At the tip of a light tube, a 45° mirror turns a 24 mm beam from straight down to back along the tube. Design its bracket. Origin: the mirror's centre, on the tube's centre line.

- Tube's end face: 27 mm away; nose Ø35.46, 5.8 long. M3 screws 23.7 above centre and at ±16.5 across, 15 below; they reach 6 mm in. Ø3 dowel, 2.8 proud, at 16.5 across, 14.5 above.
- Mirror carrier: 35 wide, from −20 to +28 along the slope (plus is up and outward), its back 12.5 behind the mirror's face. It tilts ±1° about both lines.
- Three threaded bushes, Ø4.5 × 4.5, at (21, ±12) and (−16.5, 0). The carrier lies on their ball-tipped adjusters and turns about the ball of one of the upper pair, which sits in a cone.
- Two Ø4 shoulder screws at (0, 0) and (17, 0). Their Ø7 heads stand 7 behind the carrier, over Ø6.6 springs fitted at 4 mm, 8 N each.

−15 to +25 °C; three yearly.

Light comes from above and leaves toward the tube, so the mirror's support goes below and behind it. A 6 mm ring plate bolts to the tube, a 4 mm knee passes under the beam, and a shelf rises at 45°. All are 40 mm wide and milled from one block of aluminium 6061-T6, like one bent strip with 4.2 mm inside blends.

The shelf stands 2 mm behind the carrier. At ±1° both ways the far corner moves (41 + 29.5) × tan 1° = 1.2 mm, so it stays free. The shelf is 4.5 mm thick to match the bushes.

The springs want 4 mm under heads that stand 7 mm off the carrier. Their seats are therefore pockets 3.5 mm deep, with a 1 mm floor. The shoulder screws pass with 0.3 mm of play all round.

The ring's bore centres the bracket, so the dowel gets a slot and only sets the angle.

The model, in CadQuery:

```python
"""Outer bracket."""

from math import atan2, degrees, sqrt
import cadquery as cq

REACH = 350
SMALL_PIN = (3, 6)
SLIP, PRESS = 0.02, 0.02  # the dowel's slot is so much wider than the dowel, the bushes' holes so much under the bushes
DOWEL_FLOAT = 0.6  # beside a pilot a dowel only clocks, in a radial slot that is so much longer than wide
LEAD = 0.5
TUBE_END = 323
END_HALF, END_HIGH, LUG_HIGH, LUG_HALVES = 20, 19.25, 28.5, (15, 7.2)
LUG_BLEND = 3.2
LUG_SCREW, CORNER_SCREWS = [(0, 23.7)], [(-16.5, -15), (16.5, -15)]
END_DOWEL, END_DOWEL_DEPTHS = (16.5, 14.5), (3.2, 3.3)  # in tube and bracket
RING_PLATE = 6
NOSE_R = 17.75
CARRIER_T = 4.5
CELL_GAP = 2
SHELF_T = 4.5
SHELF_CORNER = 4
ADJUSTER_Y = 12
BUSH_D = 4.5
KEEPER_D = 4
KEEPER_HEAD = (7, 1.3)
KEEPER_PLAY = 0.3
POCKET_D, POCKET_DEEP = KEEPER_HEAD[0] + 2 * KEEPER_PLAY, 3.5
KNEE_Z, KNEE_INNER, KNEE_START, KNEE_BLEND = -28.5, -24.5, -14, 4.2
KNEE_BORE = 10.5

glass = 8  # the mirror's thickness
shelf = glass + CARRIER_T + CELL_GAP
shelf_back = shelf + SHELF_T
shelf_end = 27.5
PICK_OFF_PAIR = 21
adjusters = [(PICK_OFF_PAIR, -ADJUSTER_Y), (PICK_OFF_PAIR, ADJUSTER_Y), (-16.5, 0)]  # in the cone, in the vee and on the flat seat; the mirror is set by the last two
keepers = [(0, 0), (17, 0)]
flange = TUBE_END - REACH  # the tube's end, from the mirror's centre
front = flange + RING_PLATE
SLOPE = cq.Plane(origin=(0, 0, 0), xDir=(1, 0, 1), normal=(1, 0, -1))  # a cell in its bracket


def sloped(along, behind):
    """x and z in a bracket of a point along and behind its mirror."""
    return (along + behind) / sqrt(2), (along - behind) / sqrt(2)


ring_face = cq.Workplane("YZ", origin=(flange, 0, 0))  # the bracket's face on the tube
shelf_face = cq.Workplane(SLOPE).workplane(offset=shelf_back)

outer_bracket_side = [
    (flange, LUG_HIGH),
    (flange, -END_HIGH),
    (flange - END_HIGH - KNEE_Z, KNEE_Z),
    (KNEE_Z + shelf_back * sqrt(2), KNEE_Z),
    sloped(shelf_end, shelf_back),
    sloped(shelf_end, shelf),
    (KNEE_INNER + shelf * sqrt(2), KNEE_INNER),
    (front + KNEE_START - KNEE_INNER, KNEE_INNER),
    (front, KNEE_START),
    (front, LUG_HIGH),
]

# side profile, with the knee's inner corners blended
bracket = (
    cq.Workplane("XZ")
    .polyline(outer_bracket_side)
    .close()
    .extrude(END_HALF, both=True)
    .edges(
        cq.selectors.BoxSelector(
            (front - 1, -1, KNEE_INNER - 0.5),
            (KNEE_INNER + shelf * sqrt(2) + 1, 1, KNEE_START + 1),
        )
    )
    .fillet(KNEE_BLEND)
)

# lug
beside_lug = [(END_HALF, END_HIGH), (LUG_HALVES[0], END_HIGH), (LUG_HALVES[1], LUG_HIGH), (END_HALF, LUG_HIGH)]
bracket = (
    bracket.copyWorkplane(ring_face)
    .polyline(beside_lug)
    .close()
    .polyline([(-y, z) for y, z in beside_lug])
    .close()
    .cutBlind(RING_PLATE)
    .edges(
        cq.selectors.BoxSelector(
            (flange, -LUG_HALVES[0] - 1, END_HIGH - 0.5),
            (front, LUG_HALVES[0] + 1, END_HIGH + 0.5),
        )
    )
    .fillet(LUG_BLEND)
)

# shelf corners
bracket = bracket.faces(">(1,0,1)").edges("not |Y").fillet(SHELF_CORNER)

# ring holes
bracket = (
    bracket.copyWorkplane(ring_face)
    .circle(NOSE_R)
    .cutBlind(KNEE_BORE)
    .cut(cq.Solid.makeCone(NOSE_R + LEAD, NOSE_R, LEAD, cq.Vector(flange, 0, 0), cq.Vector(1, 0, 0)))
    .copyWorkplane(ring_face)
    .pushPoints(LUG_SCREW + CORNER_SCREWS)
    .circle(3 / 2)
    .cutBlind(KNEE_BORE)
    .copyWorkplane(ring_face)
    .pushPoints([END_DOWEL])
    .slot2D(DOWEL_FLOAT + SMALL_PIN[0] + SLIP, SMALL_PIN[0] + SLIP, degrees(atan2(END_DOWEL[1], END_DOWEL[0])))
    .cutBlind(END_DOWEL_DEPTHS[1])
)

# shelf holes
bracket = (
    bracket.copyWorkplane(shelf_face)
    .pushPoints(adjusters)
    .hole(BUSH_D - PRESS, SHELF_T + 0.5)
    .copyWorkplane(shelf_face)
    .pushPoints(keepers)
    .cboreHole(KEEPER_D + 2 * KEEPER_PLAY, POCKET_D, POCKET_DEEP, SHELF_T)
)

result = bracket
```
